- Covers the middle of the long rear opening in a lift mast, so nobody reaches the moving chain.
- Datum: mast's rear face at the foot plate, on the centre line; depth forward, z up (mm).
- Foot plate and top cap are 2,022 apart. Each has a 5.5 hole on the centre line, 11 deep.
- Two carriage arms pass at both sides, inner faces at ±30, and must never rub.
- Inside, rubber buffers and the carriage's cross tubes come to 27 from the rear face; the chain runs at 73.
- A hand may push anywhere with 150 N. The cover must not reach the chain.
- It goes in with the mast closed at both ends and the carriage in place: slid lengthwise behind the mast, between the arms, then pushed forward. A plate joins the arms 44 behind the rear face.
- 300 a year, indoors.

A flat 2 mm strip over two metres has no stiffness; a hand would press it straight into the chain. Folding its edges forward to a channel 57 mm wide and 25 mm deep raises the second moment from 38 to about 12,000 mm⁴. Under 150 N at mid-height it then bends some 10 mm, and its edges stay about 38 mm from the chain; where the carriage stands, they meet its cross tubes first.

The depth stops 2 mm short of the buffers. The width leaves 1.5 mm to each arm. The length leaves 2 mm: a cover of 2,022 mm, just as long as the space between foot and cap, would be too long by its powder coat, some 0.1 mm at each end, and couldn't be pushed in. So the cover is 2,020 mm long; it stands on the foot, and slotted shims round the top screw, an M5 x 16, fill the 2 mm under the cap.

Both ends are closed by folded tabs, 22 mm deep; the lower stands on the foot, the upper bears on the cap through the shims. A 6.4 mm hole in each takes a pressed-in M5 nut, so the screws go in from outside once the cover is in place. The side flanges stop 4.5 mm short of the ends to leave the corners free for folding. DC01 sheet folds cleanly and is powder-coated.

The model, in build123d:

```python
"""Slot cover. A channel, so that a hand can't push it in to the chain."""

import math
from build123d import *

UP = (0, 0, 1)
SIDES = (-1, 1)
CUT = Mode.SUBTRACT


def sin(angle):
    return math.sin(math.radians(angle))


def cos(angle):
    return math.cos(math.radians(angle))


def tan(angle):
    return math.tan(math.radians(angle))


def polar(radius, angle, centre=(0, 0)):
    return centre[0] + radius * cos(angle), centre[1] + radius * sin(angle)


DECK_Z = 235
COVER_T = 2
CLINCH = {4: (5.4, 7.9, 2), 5: (6.4, 8.7, 2), 8: (10.5, 12.7, 5.5)}  # self-clinching nuts: hole, body, height
MAST_X = (-53, 152)
MAST_TOP = 2275
FOOT_T = 10
CAP_T = 8
MAST_Z, CAP_Z = DECK_Z + FOOT_T, MAST_TOP - CAP_T
MAST_H = CAP_Z - MAST_Z
SLOT_PLAY = 1.5
TROLLEY_Y = 30
STRIP_SCREW = 141
STRIP_DEEP = 25
STRIP_GAP = 2  # lets the coated cover in under the cap; shims fill it
STRIP_H = MAST_H - STRIP_GAP


def at(x, y, z, way=UP, across=None):
    """A place whose z axis points along way."""
    return Location(Plane((x, y, z), x_dir=across or ((0, 1, 0) if abs(way[0]) > 0.5 and not way[1] else (1, 0, 0) if not way[0] else UP), z_dir=way))


def rod(d, length, *starts, way=UP, mode=Mode.ADD):
    with Locations(*(at(*start, way) for start in starts or [(0, 0, 0)])):
        Cylinder(d / 2, length, align=(Align.CENTER, Align.CENTER, Align.MIN), mode=mode)


def bore(d, length, *starts, way=UP):
    rod(d, length, *starts, way=way, mode=CUT)


def ribbon(start, heading, moves, t, round_ends=False):
    """A band of thickness t along a centre line of straights (length) and bends (angle, radius)."""
    here, edges = Vector(*start), []
    across = lambda angle, s: Vector(*polar(s * t / 2, angle + 90))
    def end(way):
        a, b = here + across(heading, 1), here + across(heading, -1)
        return Edge.make_three_point_arc(a, here + Vector(*polar(way * t / 2, heading)), b) if round_ends else Edge.make_line(a, b)
    edges.append(end(-1))
    for move in moves:
        if isinstance(move, tuple):
            angle, radius = move[0], math.copysign(move[1], move[0])
            centre = here + Vector(*polar(radius, heading + 90))
            spots = [(centre + Vector(*polar(radius, heading - 90 + f * angle)), heading + f * angle) for f in (0, 0.5, 1)]
            edges += [Edge.make_three_point_arc(*(p + across(h, s) for p, h in spots)) for s in SIDES]
            here, heading = spots[-1]
        else:
            there = here + Vector(*polar(move, heading))
            edges += [Edge.make_line(here + across(heading, s), there + across(heading, s)) for s in SIDES]
            here = there
    face = Face(Wire([*edges, end(1)]))
    return face if face.normal_at().Z > 0 else -face


def folded(points, t, r=None):
    """Section of a folded sheet through the corners of its middle line; r is the inside radius, one thickness unless given."""
    radius, legs = (r or t) + t / 2, list(zip(points, points[1:]))
    headings = [math.degrees(math.atan2(b[1] - a[1], b[0] - a[0])) for a, b in legs]
    turns = [0, *((b - a + 180) % 360 - 180 for a, b in zip(headings, headings[1:])), 0]
    moves = []
    for leg, before, after in zip(legs, turns, turns[1:]):
        moves += [math.dist(*leg) - radius * (tan(abs(before) / 2) + tan(abs(after) / 2)), (after, radius)]
    return ribbon(points[0], headings[0], moves[:-1], t)


t, x, half = COVER_T, STRIP_SCREW - MAST_X[1], TROLLEY_Y - SLOT_PLAY - COVER_T / 2
with BuildPart() as strip:
    extrude(Plane.XZ * folded([(-22, t / 2), (-t / 2, t / 2), (-t / 2, STRIP_H - t / 2), (-22, STRIP_H - t / 2)], t), half - 3.5, both=True)
    extrude(Pos(0, 0, 4.5) * folded([(-STRIP_DEEP, -half), (-t / 2, -half), (-t / 2, half), (-STRIP_DEEP, half)], t), STRIP_H - 9, dir=UP)
    bore(CLINCH[5][0], STRIP_H, (x, 0, 0))

result = strip.part
```
